Two folding links keep a telescopic strut from twisting, and each needs a hinge on the outside of a tube. Design the hinge mount; the same one goes on both tubes.

From the tube's axis: the tube is 9.5 mm mild steel, and the hinge pin, 1.97 mm thick, crosses it at a right angle 6 mm out and 3 mm from the tube's end. The link's two ears stand 7.86 mm apart inside, have a 2 mm radius round the pin, and swing through 23 degrees. On one of the tubes a welded rod begins 7 mm from the end, and the fillet of its weld 6.2 mm from it.

The twist is about 0.2 N m. Any side play shows up as wheel wobble, so keep it to a few hundredths. It is painted with the tube and works in grit. We use 12,000 a year.

A strip wrapped round the tube gives two hinge lugs and a long seam to the tube from one pressing. With 12,000 a year a blanking die and a wrapping tool are worth having, where machining a lugged ring would waste most of the bar.

The strip is S355, 0.6 mm thick and 6 mm wide. It wraps to 9.6 mm inside, which leaves the 0.05 mm gap that silver braze wants. The lugs bend out parallel, 7.8 mm over their outsides, so the link's ears have 0.03 mm at each side. A coat of paint, about 0.05 mm, would fill that and the hole's play on the pin, so the lugs' outsides and holes are masked for painting and greased when the link goes on.

Each lug has a 2 mm hole and a tip of 1.9 mm radius; the hole is reamed in the brazing jig so that both line up. The lugs' middles are 7.2 mm apart, so the twist puts 200 / 7.2 = 28 N on a lug, about 23 MPa on the hole's edge.

The part in FreeCAD (millimetres):

```python
"""Link collar. A strip wrapped round the tube, with two lugs toward +x.

The tube's axis is z; z = 0 is at the hinge pin, 3 mm from the tube's end.
"""

import math
import FreeCAD as App
import Part
from FreeCAD import Vector

TUBE_D = 9.5
BRAZE_GAP = 0.05
STRIP_T, STRIP_BEND_R = 0.6, 0.5
COLLAR_W, LUG_HALF, LUG_R, HINGE_OUT = 6, 3.9, 1.9, 6
HINGE_HOLE = 2
COLLAR_R = TUBE_D / 2 + BRAZE_GAP
LUG_TURN = math.degrees(math.acos((LUG_HALF + STRIP_BEND_R) / (COLLAR_R + STRIP_T + STRIP_BEND_R)))  # past the half circle
LUG_ROOT = (COLLAR_R + STRIP_T + STRIP_BEND_R) * math.sin(math.radians(LUG_TURN))


def lug_outline():
    """A lug of the collar, about its hole: the strip's full width at the root, round at the tip."""
    root = Vector(LUG_ROOT + 0.3 - HINGE_OUT, 0, COLLAR_W / 2)
    turn = App.Rotation(Vector(0, 1, 0), math.degrees(math.acos(LUG_R / root.Length)))
    touch = turn.multVec(root) * (LUG_R / root.Length)
    return root, touch


def strip_side(wrap_r, bend_r):
    """One side of the strip, from the end of the lower lug round to the end of the upper one."""
    turn = math.radians(LUG_TURN)
    z = -COLLAR_W / 2
    bend_y = LUG_HALF + STRIP_BEND_R
    end = HINGE_OUT + LUG_R + 1

    def points(side):
        return (
            Vector(end, side * (bend_y - bend_r), z),
            Vector(LUG_ROOT, side * (bend_y - bend_r), z),
            Vector(LUG_ROOT - bend_r * math.sin(turn / 2), side * (bend_y - bend_r * math.cos(turn / 2)), z),
            Vector(wrap_r * math.sin(turn), side * wrap_r * math.cos(turn), z),
        )

    a, b, c, d = points(-1)
    h, g, f, e = points(1)
    edges = [
        Part.LineSegment(a, b).toShape(),
        Part.Arc(b, c, d).toShape(),
        Part.Arc(d, Vector(-wrap_r, 0, z), e).toShape(),
        Part.Arc(e, f, g).toShape(),
        Part.LineSegment(g, h).toShape(),
    ]
    return edges, a, h


root, touch = lug_outline()

inner, inner_start, inner_end = strip_side(COLLAR_R, STRIP_BEND_R + STRIP_T)
outer, outer_start, outer_end = strip_side(COLLAR_R + STRIP_T, STRIP_BEND_R)
upper_end = Part.LineSegment(inner_end, outer_end).toShape()
lower_end = Part.LineSegment(outer_start, inner_start).toShape()
profile = Part.Wire(inner + [upper_end] + outer[::-1] + [lower_end])
strip = Part.Face(profile).extrude(Vector(0, 0, COLLAR_W))

low_touch = Vector(touch.x, 0, -touch.z)
sides = Part.makePolygon([
    touch,
    root,
    Vector(-15, 0, root.z),
    Vector(-15, 0, -root.z),
    Vector(root.x, 0, -root.z),
    low_touch,
])
tip = Part.Arc(low_touch, Vector(LUG_R, 0, 0), touch).toShape()
outline = Part.Face(Part.Wire(sides.Edges + [tip]))
outline.translate(Vector(HINGE_OUT, -TUBE_D, 0))
lugs = outline.extrude(Vector(0, 2 * TUBE_D, 0))
hole = Part.makeCylinder(HINGE_HOLE / 2, 2 * TUBE_D, Vector(HINGE_OUT, -TUBE_D, 0), Vector(0, 1, 0))

collar = strip.common(lugs).cut(hole).removeSplitter()

result = collar
Part.show(result)
```
